One pinion for two drives of a toy, 400,000 a year. It passes the torque of a worm wheel that may slip at 28 N mm.

Datum is the wheel's middle, z toward the driven gear. All of it turns on a fixed 3 mm axle between a floor at z −4.35 and a 2 mm plate at z 7.6, which has a 10.8 mm hole. The wheel is 3.5 mm thick with a 6.85 mm bore and must turn on your part. A spring, 7 mm inside, 8 outside, pushes it down with 2.5 N from z 6. Under the wheel a toothed collar must be fixed to you, against turning too, by pressing.

Driven acetal gears, module 0.8, 20°: 58 teeth at 27.44 mm, faces z 11.6 to 15.6, ratio 5.8; or 72 teeth, shifted −0.3, at 32.8 mm, faces z 11.2 to 15.6, ratio 7.2.

Both ratios come out with ten teeth. So few would be badly undercut, hence a profile shift of +0.3. The teeth run to z 15.2 and overlap either gear by at least 3.6 mm. At slip the tooth force is 28 / 4 = 7 N, about 10 MPa at the root.

The rest of the clutch threads onto one stem, so pinion, shaft and spring seat are a single PA6 moulding, nylon against the acetal gears. A 13 mm flange ends 0.2 mm under the plate: its underside seats the spring and its top keeps the part in. The stem, about 6.7 mm, guides spring and wheel. Below the wheel it becomes a 5 mm square with rounded corners. The collar is pressed on up to the shoulder, which fixes both its height and its grip.

The axle's hole is cored from both ends and opens slightly outward for draft. It fits closely, at 3.2 mm, only for about 2 mm near the flange.

The part in CadQuery (millimetres):

```python
"""Slip pinion. Drives the lift or the pincers. Its stem carries spring, wheel and collar."""

import math
import cadquery as cq

DRAFT = 1.0
BACKLASH = 0.2  # of a pair of moulded gears, in modules
AXLE_RUN = 3.2
MODULE, SHIFT = 0.8, 0.3
PINION_TEETH = 10
WORM_WHEEL_WIDE = 3.5
SLIP_STEM, SLIP_KEY, SLIP_FOOT, SLIP_SEATS = 6.6, 5, -4.2, (0.5, 6)  # the clutch in a wheel: its stem, square, lower end and spring seats
WORM_DEPTH = 7.6  # from the worm's axis to the plate that shuts its case


def polar(r, angle):
    return r * math.cos(math.radians(angle)), r * math.sin(math.radians(angle))


def lean(height, draft=DRAFT):
    return abs(height) * math.tan(math.radians(draft))


def socket(d, z0, z1, grip):
    """A blind hole for a pin, with a lead-in at its mouth z0; a deep one is parallel only at its floor."""
    way, spare = math.copysign(1, z1 - z0), abs(z1 - z0) - grip
    r = d / 2 + lean(spare, 0.7)
    points = [
        (0, z0 - way * 0.3),
        (r + 0.3, z0 - way * 0.3),
        (r + 0.3, z0),
        (r, z0 + way * 0.4),
        (d / 2, z0 + way * (spare + 0.4)),
        (d / 2, z1),
        (0, z1),
    ]
    return cq.Workplane("XZ").polyline(points).close().revolve(360, (0, 0), (0, 1))


def flank(module, teeth, shift):
    """(radius, half angle) of a 20 degree involute tooth from root to tip."""
    pitch, alpha = module * teeth / 2, math.radians(20)
    base, root, tip = pitch * math.cos(alpha), pitch + module * (shift - 1.25), pitch + module * (shift + 0.9)

    def involute(a):
        return math.tan(a) - a

    def half_angle(r):
        middle = (math.pi / 2 + 2 * shift * math.tan(alpha) - BACKLASH / 2) / teeth
        return math.degrees(middle + involute(alpha) - involute(math.acos(min(base / r, 1))))

    return [(r, half_angle(r)) for r in (root, base, (base + tip) / 2, tip)]


def toothed(teeth, shift, z0, z1, module=MODULE):
    """A spur gear with a tooth on the x axis."""
    side, pitch = flank(module, teeth, shift), 360 / teeth
    root, root_angle = side[0]
    outline = cq.Workplane("XY", origin=(0, 0, z0)).moveTo(*polar(root, -root_angle))
    for k in range(teeth):
        rise, fall = ([polar(r, k * pitch + way * a) for r, a in side] for way in (-1, 1))
        outline = (
            outline.lineTo(*rise[1])
            .threePointArc(rise[2], rise[3])
            .lineTo(*fall[3])
            .threePointArc(fall[2], fall[1])
            .lineTo(*fall[0])
            .threePointArc(polar(root, (k + 0.5) * pitch), polar(root, (k + 1) * pitch - root_angle))
        )
    return outline.close().extrude(z1 - z0)


half = WORM_WHEEL_WIDE / 2
seat = SLIP_SEATS[1]

gear = toothed(PINION_TEETH, SHIFT, WORM_DEPTH - 0.2, 2 * WORM_DEPTH)
flange = cq.Workplane("XY", origin=(0, 0, seat)).circle(13 / 2).extrude(WORM_DEPTH - 0.2 - seat, taper=DRAFT)
stem = cq.Workplane("YX", origin=(0, 0, seat)).circle((SLIP_STEM + 0.15) / 2).extrude(seat + half, taper=0.6)
slip_key = (
    cq.Workplane("YX", origin=(0, 0, -half))
    .placeSketch(cq.Sketch().rect(SLIP_KEY, SLIP_KEY).vertices().fillet(1.2))
    .extrude(-half - SLIP_FOOT, taper=0.6)
)

pinion = flange.union(gear).union(stem).union(slip_key)
for end in (2 * WORM_DEPTH, SLIP_FOOT):
    pinion = pinion.cut(socket(AXLE_RUN, end, seat, grip=1.5))

result = pinion
```
